- Carries a tow receiver between the two main rails at a utility vehicle's tail.
- Datum: the rails' rear ends and undersides. The rails' inner faces are 190 mm apart.
- The receiver, a 60 mm square tube on the centre line, has its underside 40 mm above the datum and reaches 30 mm ahead of the rails' ends.
- A skid plate lies flat against the rails' undersides from 10 mm ahead of their ends.
- The tow ball's centre is 235 mm behind the rails' ends and 44 mm up.
- Loads at the ball: 5.6 kN of pull, the most that the drive can give, and 490 N downward from a 25 kg nose weight in a 2 g bump.
- Mud, water and stones. The neighbours are steel.
- Yearly need: 20.

The pull bends this beam and the ball's overhang twists it, so it should be a closed section. A 40 × 40 × 3 mm S355 tube fills the height between skid plate and receiver. It is sawn square to 190 mm and welded between the rails, flush with their ends.

Taken as simply supported, the pull gives 5.6 kN × 190 mm / 4 = 266 N·m, about 55 MPa. The twist comes from 490 N at 255 mm and 5.6 kN at 24 mm, together about 260 N·m. Half goes to each rail and makes 16 MPa of shear in the wall. Both are far below the 355 MPa yield.

There are no holes. The receiver is welded across the top, where the beam gives it 30 mm of overlap.

The model, in FreeCAD:

```python
"""Hitch beam."""

import FreeCAD as App
import Part
from FreeCAD import Vector

RAIL_X = 115


def rounded_bar(w, h, radius, half):
    bar = Part.makeBox(w, h, 2 * half, Vector(-w / 2, -h / 2, -half))
    corners = [e for e in bar.Edges if e.BoundBox.ZLength > half]
    return bar.makeFillet(radius, corners)


def sawn(size, half):
    """The member along z about its middle."""
    w, h, wall = size
    outside = rounded_bar(w, h, 1.5 * wall, half)
    inside = rounded_bar(w - 2 * wall, h - 2 * wall, wall / 2, half)
    return outside.cut(inside)


result = sawn((40, 40, 3), RAIL_X - 20)
Part.show(result)
```
